- Job: the wall round a dredging robot's auger. It holds the silt in and leads it to the pump duct behind.
- Datum: auger axis at mid-width; X forward, Y left, Z up.
- The auger is 190 across. End plates have their inner faces at Y ±250.
- The duct joins from behind, Z -45 to 60, Y ±156. Stones of 15 mm must pass; the pump behind has 23 mm of room and an eye of 110.
- A 100 mm square tube comes down through the top, centred at X -26, Y 0.
- A lip bar stands on top at Z 110, X 56 to 66. Lift arms are welded on at Y ±178.
- Load square to the front bottom edge: 2.9 kN in digging; 12.2 kN if the edge is hooked and the lift stalls.
- Scraping grit; 60 a year.

One 8 mm S700MC sheet, laser cut flat and then rolled, makes roof, back and floor without a seam in the silt's way. Its outer radius is 110, which leaves 7 mm round the auger. A flat roof carries the lip bar, and a flat floor 104 long forms the digging edge.

The inlet is a grid of 48 openings, 4 rows of 12, about 18 × 20 mm. It passes 15 mm stones and stops what the pump can't. Its area is 17,100 mm², nearly twice the pump's eye. A cut-out about 104 mm square clears the tube by at least 2 mm all round.

In digging, without help from the end plates, the shell at the duct's lower edge sees 2,900 × 185 / (500 × 8² / 6) = 101 MPa. The hooked edge at 12.2 kN sets the sheet: 12,200 × 185 / (500 × 8² / 6) = 423 MPa, below the 700 at which S700MC yields. A 5 mm sheet of S355 would be about 5 kg lighter at the far front, but it would bend: 12,200 × 185 / (500 × 5² / 6) = 1,083 MPa, three times its yield. 10 mm of S355 would hold, at 271 MPa, but leave only 5 mm round the auger, which must drop 4 mm to free its gearbox from the tube before it comes out forward. S700MC softens beside a hot weld, so the duct and the arms are welded on with low heat.

The model, in CadQuery:

```python
"""Hood shell."""

import math
import cadquery as cq

HOOD_R = 110
HOOD_T = 8  # S700MC, for a hooked edge; it grows inward, toward the auger
HOOD_HALF = 250
HOOD_TOP_FRONT, HOOD_WRAP, HOOD_FLOOR = 72, 163, 104
INLET_FROM, INLET_ARC, INLET_STEP, INLET_ROWS = 154, 10, 13, 4  # in degrees round the hood
INLET_COLUMNS, INLET_W, INLET_BAR = 12, 20, 5  # what passes these 18 x 20 openings passes between the vanes' tips and the volute
DRIVE_X = -26
PEDESTAL = 100
WELL_GAP = 2


def polar(r, angle, centre=(0, 0)):
    return centre[0] + r * math.cos(math.radians(angle)), centre[1] + r * math.sin(math.radians(angle))


HOOD_END_ANGLE = 90 + HOOD_WRAP
HOOD_EDGE = polar(HOOD_FLOOR, HOOD_END_ANGLE + 90, polar(HOOD_R, HOOD_END_ANGLE))


def sector(first, last, half_width, y=0):
    return (
        cq.Workplane("XZ", origin=(0, y, 0))
        .polyline([(0, 0), *[polar(3 * HOOD_R, a) for a in (first, (first + last) / 2, last)]])
        .close()
        .extrude(half_width, both=True)
    )


inner, well = HOOD_R - HOOD_T, PEDESTAL / 2 + WELL_GAP
middle = 90 + HOOD_WRAP / 2
shell = (
    cq.Workplane("XZ")
    .moveTo(HOOD_TOP_FRONT, HOOD_R)
    .lineTo(0, HOOD_R)
    .threePointArc(polar(HOOD_R, middle), polar(HOOD_R, HOOD_END_ANGLE))
    .lineTo(*HOOD_EDGE)
    .lineTo(*polar(HOOD_T, HOOD_END_ANGLE + 180, HOOD_EDGE))
    .lineTo(*polar(inner, HOOD_END_ANGLE))
    .threePointArc(polar(inner, middle), (0, inner))
    .lineTo(HOOD_TOP_FRONT, inner)
    .close()
    .extrude(HOOD_HALF, both=True)
)
for first in range(INLET_FROM, INLET_FROM + INLET_ROWS * INLET_STEP, INLET_STEP):
    for k in range(INLET_COLUMNS):
        y = (k - (INLET_COLUMNS - 1) / 2) * (INLET_W + INLET_BAR)
        shell = shell.cut(sector(first, first + INLET_ARC, INLET_W / 2, y))
shell = shell.cut(sector(90, math.degrees(math.acos((DRIVE_X - well) / inner)), well))
shell = shell.cut(
    cq.Workplane("XY", origin=(0, 0, inner)).box(DRIVE_X + well, 2 * well, HOOD_T, centered=(False, True, False))
)

result = shell
```
